The tension springs of an arm support have plain ends without hooks. A fitting at each end ties the coil to a flat bracket.

1. Coil: 3 mm wire, 20 mm outside, right-hand, wound open at 3.25 mm pitch. Two dead coils at each end are free for the fitting.
2. Bracket: 4 mm thick and 11 mm wide along the pull, with a hole for a 4 × 12 mm pin in its middle, reamed to 3.97 mm so that it grips the pin.
3. The coil begins 7 mm from the pin.
4. Pull: between 27 and 385 N, some 2,000 times a day.
5. The fitting must not swing on its bracket; the coil itself takes up 6° of tilt.
6. It may be no wider than the coil's outside, and must grip without glue.
7. Low mass counts, since the whole product is worn.

Make 8,000 a year.

Hooks usually break first in a tension spring, so the coil should be held by its dead turns. I turn a plug from 7075-T6 and cut a thread of the coil's own pitch, 3.25 mm, over 6.5 mm of length.

The groove has 60° flanks and a 0.5 mm flat root, 1.95 mm deep in a 16 mm body. The wire then beds on both flanks and not on the root. In that position the coil's mean diameter is 17.2 mm instead of 17.0, so it opens by 0.2 mm and grips.

The other end is a 12 mm round with a 4.3 mm slot, which straddles the 4 mm bracket. The slot ends 0.15 mm beyond the bracket's edge, so by itself it would let the plug swing about 1.4° either way. The pin hole is reamed 0.03 mm small, like the bracket's, and the pin's press fit in both keeps the plug from swinging. On the slot's two cheeks 385 N gives the pin hole about 12 MPa, light for years of pulling.

A bore, 9 mm wide and 4 mm deep, takes mass out of the threaded end.

The part in build123d (millimetres):

```python
"""Spring plug."""

import math
from build123d import *

PRESS = 0.03
LEAD = 0.4
BRACKET_T = 4
BRACKET_W = 11
DEAD_COILS = 2
SPRING_PITCH = 3.25
PLUG, PLUG_REACH, PLUG_BORE = (16, SPRING_PITCH, DEAD_COILS * SPRING_PITCH), 7, (9, 4)  # the dead coils at each end screw onto a plug: its thread's diameter, pitch and length; from its pin to the coil
PLUG_DEPTH, PLUG_ROOT, PLUG_FLANKS, PLUG_RUN_OUT = 0.6 * SPRING_PITCH, 0.5, 60, PLUG_REACH - SPRING_PITCH / 2  # the thread has a flat root, so that the wire beds on both flanks and the coil just grips them
FORK_D = 12
FORK_TIP = 5
FORK_DEEP = BRACKET_W / 2 + 0.15
FORK_GAP = BRACKET_T + 0.3
PLUG_PIN_D = 4


def tan(angle):
    return math.tan(math.radians(angle))


def turned(profile):
    """The half section of a round piece from (radius, z) points, for revolve about Z."""
    return Face(Wire.make_polygon([(r, 0, z) for r, z in profile]))


def seat_hole(d, depth=None):
    """A reamed or bored hole with its lead-in, in the part that is being built."""
    return CounterSinkHole(d / 2, d / 2 + LEAD, depth, 90)


def plug_profile():
    """From its pin at z = 0 toward the coil."""
    fork, r, end = FORK_D / 2, PLUG[0] / 2, PLUG_REACH + PLUG[2]
    return [(0, -FORK_TIP), (fork - 0.5, -FORK_TIP), (fork, 0.5 - FORK_TIP), (fork, PLUG_REACH), (r, PLUG_REACH), (r, end - 1), (r - 1, end), (0, end)]


def plug_groove():
    """One right-hand turn of the thread, from where it runs out behind the shoulder."""
    root, top, flat = PLUG[0] / 2 - PLUG_DEPTH, PLUG[0] / 2 + 0.2, PLUG_ROOT / 2
    flare = flat + (top - root) * tan(PLUG_FLANKS / 2)
    section = turned([(root, -flat), (top, -flare), (top, flare), (root, flat)])
    return Pos(0, 0, PLUG_RUN_OUT) * Solid.sweep(section, Edge.make_helix(SPRING_PITCH, SPRING_PITCH, root), is_frenet=True)


groove = plug_groove()
with BuildPart() as part:
    revolve(turned(plug_profile()))
    for turn in range(DEAD_COILS + 1):
        add(Pos(0, 0, turn * SPRING_PITCH) * groove, mode=Mode.SUBTRACT)
    with Locations((0, 0, PLUG_REACH + PLUG[2])):
        Hole(PLUG_BORE[0] / 2, PLUG_BORE[1])
    with Locations((0, 0, FORK_DEEP)):
        Box(FORK_GAP, 2 * FORK_D, 2 * FORK_D, align=(Align.CENTER, Align.CENTER, Align.MAX), mode=Mode.SUBTRACT)
    with Locations(Pos(FORK_D / 2, 0, 0) * Rot(0, 90, 0)):
        seat_hole(PLUG_PIN_D - PRESS)

result = part.part
```
